Three AA cells lie side by side in a toy's battery bay. This piece ends the row electrically, once at the plus pole and once at the minus pole, and passes the current to a wire outside the bay.

Datum: where the cell's centre plane meets the bay's roof and end wall.
- The cell's axis is 7.45 mm under the roof.
- Free room on the end wall: 15 wide, 14.7 high.
- Roof and end wall are each 1.6 thick. A slot through the roof, against the wall, is 4.3 wide and 1.0 long.
- At one pole the cell's button touches the piece; at the other a 4.4 mm coil spring is soldered to it. The force is about 8 N.
- Up to 1.1 A flows. The wire, 1.1 over its insulation, is soldered on above the roof and clear of the wall.
- It must be fixed by hand without screws.
- Needed: 200,000 a year.

One flat blank can do the contact, the fixing and the wire's terminal, and at 200,000 a year it is stamped from strip. Soft DC01 steel, 0.5 mm thick, folds by hand without cracking. Nickel plating keeps the surface conductive and solderable.

The plate is 10 mm wide and 12.5 high. It covers the cell's axis with room to spare and leaves space beside it in the bay. The end wall backs it, so the 8 N does not bend it. Its lower corners have a 1.5 mm radius.

A 4 mm tag passes up through the roof's slot and is folded outward over the end wall with an inside radius of 0.25 mm. The fold holds the contact in place. The tag's 1.4 mm hole ends up about 2 mm beyond the wall's outer face, so the wire can be soldered away from the plastic.

The model, in FreeCAD:

```python
"""End contact."""

import math
import FreeCAD as App
import Part
from FreeCAD import Vector

THIN = 1.6
CONTACT_T, CONTACT_W, CONTACT_H, TAG_W, TAG_L, TAG_BEND = 0.5, 10, 12.5, 4, 7.5, 0.25


def contact_outline(wide, tag):
    """A contact's blank: corners (x, y, radius), with the bay's roof at y = 0."""
    a, b = wide / 2, TAG_W / 2
    return [(-a, -CONTACT_H, 1.5), (a, -CONTACT_H, 1.5), (a, 0, 0.8), (b, 0, 0), (b, tag, 0.8), (-b, tag, 0.8), (-b, 0, 0), (-a, 0, 0.8)]


TAG_HOLE = (0, TAG_L - 1.7, 1.4)
TAG_ALLOWANCE = (TAG_BEND + CONTACT_T / 2) * math.pi / 2


def contact_blank(wide, tag):
    corners = contact_outline(wide, tag)
    points = [Vector(x, y, 0) for x, y, r in corners]
    plate = Part.Face(Part.makePolygon(points + points[:1])).extrude(Vector(0, 0, CONTACT_T))
    for x, y, r in corners:
        if r:
            middle = Vector(x, y, CONTACT_T / 2)
            plate = plate.makeFillet(r, [e for e in plate.Edges if e.CenterOfMass.distanceToPoint(middle) < 1e-4])
    if tag == TAG_L:
        x, y, d = TAG_HOLE
        plate = plate.cut(Part.makeCylinder(d / 2, CONTACT_T + 2, Vector(x, y, -1)))
    return plate


wide = CONTACT_W
tag = TAG_L

blank = contact_blank(wide, tag)
bend = Vector(0, THIN, -TAG_BEND), Vector(-1, 0, 0)

# the flat plate, the bend and the tag turned down
size = 40
plate = blank.common(Part.makeBox(size, size, size, Vector(-size / 2, THIN - size, -size / 2)))
end = max(plate.Faces, key=lambda f: f.CenterOfMass.y)
curve = end.revolve(bend[0], bend[1], 90)
turned = blank.cut(Part.makeBox(size, size, size, Vector(-size / 2, THIN + TAG_ALLOWANCE - size, -size / 2)))
turned = turned.translated(Vector(0, -TAG_ALLOWANCE, 0)).rotated(bend[0], bend[1], 90)

result = plate.fuse([curve, turned]).removeSplitter()
Part.show(result)
```
